A robot's main cable leaves and enters its hollow lower arm through slots in the outer wall. Each slot needs a cover that shields it from spray and lets the cable out at one end.

- Slot: 104 × 36 mm with round ends, in a flat, painted iron wall 7 mm thick. Its middle is the datum.
- Threads in the wall: four M5, on 76 mm along the slot and 72 mm across.
- Cable: 24 mm across. It leaves at about 20 degrees to the wall. 65 mm from the datum its centre is 28 to 30 mm off the wall, and it moves a little as the arm bends.
- Environment: release agent mist, oil, knocks from tools.
- Two per robot, 800 a year.

At 800 a year a small injection mould pays, and the curved hood comes out in one shot. Glass-filled PA6 stands oil and knocks.

The hood is 130 mm long and 58 mm wide, so it laps the slot by 13 mm at the ends and 11 mm at the sides. The roof rises from a low tail to 60 mm at the mouth. Inside it is 52 mm wide at the foot, which leaves the 24 mm cable room to move. The tail is closed against spray.

Walls are 3 mm and the foot 3.5 mm, close enough to cool evenly. To keep the roof's slope at 3 mm too, the inside's upper roof corner lies 0.9 mm nearer the mouth than the outside's. Straight below it, the slope would thin to about 2.6 mm. The sides lean inward to release from the mould. The mouth leans back 6 mm over its height, so that the two mould halves shut on a slope and do not scrape.

A 1.5 mm fillet stiffens the root of the walls. It still leaves the M5 heads about 1.3 mm of room.

The model, in CadQuery:

```python
"""Cable hood."""

import cadquery as cq

DRAFT = 1.5
CLEAR = {3: 3.4, 4: 4.5, 5: 5.5, 6: 6.6, 8: 9, 10: 11, 12: 13.5, 16: 17.5}

HOOD_L, HOOD_W, HOOD_H, HOOD_WALL, HOOD_FOOT, HOOD_PLATE = 130, 58, 60, 3, 3.5, (96, 86)
HOOD_ROOT = HOOD_WALL / 2  # fillet between its walls and its foot


def hood_body(wall=0):
    """The hood's outside, or with a wall its inside; the mouth leans back for the mould's shut-off."""
    tail, top = wall - HOOD_L / 2, HOOD_H - wall
    crown, heel = (0.3 * wall, top), (tail + 1, 16 - 0.5 * wall)
    side = (
        cq.Workplane("XZ", origin=(0, HOOD_W, 0))
        .polyline([(tail, 0), (HOOD_L / 2, 0), (HOOD_L / 2 - 0.1 * top, top), crown, heel])
        .close()
        .extrude(2 * HOOD_W)
        .edges(cq.selectors.NearestToPointSelector((crown[0], 0, crown[1])))
        .fillet(70 - wall)
        .edges(cq.selectors.NearestToPointSelector((heel[0], 0, heel[1])))
        .fillet(18 - wall)
    )
    half = HOOD_W / 2 - wall
    section = (
        cq.Workplane("YZ", origin=(-HOOD_L, 0, 0))
        .polyline([(-half, 0), (half, 0), (half - 2, HOOD_H), (2 - half, HOOD_H)])
        .close()
        .extrude(2 * HOOD_L)
    )
    return (
        side.intersect(section)
        .edges()
        .filter(lambda e: abs(e.Center().y) > 10 and e.Center().z > 0.1 and e.Center().x < HOOD_L / 2 - 8)
        .fillet(14 - wall)
    )


def hood_skin():
    foot = cq.Sketch().rect(*HOOD_PLATE).vertices().fillet(8)
    return (
        cq.Workplane("XY")
        .placeSketch(foot)
        .extrude(HOOD_FOOT, taper=DRAFT)
        .union(hood_body())
        .edges(
            cq.selectors.BoxSelector(
                (-HOOD_PLATE[0] / 2, -HOOD_W / 2, 0.1),
                (HOOD_PLATE[0] / 2, HOOD_W / 2, HOOD_FOOT + 0.1),
            )
        )
        .fillet(HOOD_ROOT)
    )


def make_cable_hood():
    """Covers a slot in the arm's outer wall; the harness leaves by its open end, toward +x."""
    holes = cq.Workplane("XY").rarray(76, 72, 2, 2).circle(CLEAR[5] / 2).extrude(HOOD_FOOT)
    return hood_skin().cut(hood_body(HOOD_WALL)).cut(holes)


result = make_cable_hood()
```
